Two linear axes in a laboratory instrument, a plate stage and a microscope focus lift, each need a bracket that holds the lead-screw motor on the end of the rail bed. One design should serve both, so 800 a year.

Datum: the rail's centre line on the bed's top face, at the bed's end; x across, z up. One bed is 28.6 mm wide, centred, and only 6.35 mm thick. The other reaches from x -15.9 to 22.2 and is 22.2 mm thick. The screw's axis lies at x -32, z 7, parallel to the rail.

The motor is 35 mm square, with a 22 mm pilot 2 mm high and four M3 threads on a 26 mm square. It sits on the side away from the bed. A fixed floor lies 19 mm below the thinner bed's top face.

Along the screw act 10 N, from the lift's weight of 1 kg or a hand on the stage. Focus steps are under 1 µm.

The motor hangs beside the bed, so thrust bends the bracket. From the lead screw to the nearer fixing screw is 22 mm. In 6.35 mm plate, 10 N x 22 mm over 219 mm³ is 1 MPa, and the lead screw's axis gives way by about 0.7 µm. Sheet of 1.5 mm would bend some 75 times as far, which is many focus steps.

The bracket is a flat rectangle of 64 x 36 mm that follows the motor's outline with 0.5 mm to spare, 8 mm clear of the floor. A 22.3 mm hole centres the motor's pilot, and four 3.4 mm holes take its screws from the bed side.

Two more 3.4 mm holes lie at z -3.2, the middle of the thinner bed, so the same pattern fits both. The one at x -10 keeps its screw head 1.6 mm from the motor's flank.

A plain blank could hold neither motor nor bed, so all seven holes go right through: the 22.3 mm hole at x -32, z 7, the motor's 3.4 mm holes at x -45 and -19, each at z -6 and 20, and the bed's 3.4 mm holes at x -10 and 5, z -3.2.

The plate is laser-cut from 6061, drilled and tumbled.

The part in FreeCAD (millimetres):

```python
"""Motor plate, with the holes for the motor and the bed.

Drawn flat: x is the brief's x, y is the brief's z.
The motor sits on the face at z = 0, the bed's end meets the face at z = PLATE.
"""

import FreeCAD as App
import Part
from FreeCAD import Vector

PLATE = 6.35
SCREW_X = -32
SCREW_Z = 7
PILOT_HOLE = 22.3
SCREW_HOLE = 3.4
MOTOR_PITCH = 26
BED_HOLES_X = (-10, 5)

x0, x1 = SCREW_X - 18, 14
y0, y1 = -11, SCREW_Z + 18

plate = Part.makeBox(x1 - x0, y1 - y0, PLATE, Vector(x0, y0, 0))
corners = [e for e in plate.Edges if abs(e.CenterOfMass.z - PLATE / 2) < 0.001]
result = plate.makeFillet(3, corners)

# The motor's pilot and its four screws, then the two screws into the middle of the thinner bed
holes = [(SCREW_X, SCREW_Z, PILOT_HOLE)]
holes += [(SCREW_X + i * MOTOR_PITCH / 2, SCREW_Z + j * MOTOR_PITCH / 2, SCREW_HOLE) for i in (-1, 1) for j in (-1, 1)]
holes += [(x, -PLATE / 2, SCREW_HOLE) for x in BED_HOLES_X]
for x, y, d in holes:
    result = result.cut(Part.makeCylinder(d / 2, PLATE + 2, Vector(x, y, -1)))

Part.show(result)
```
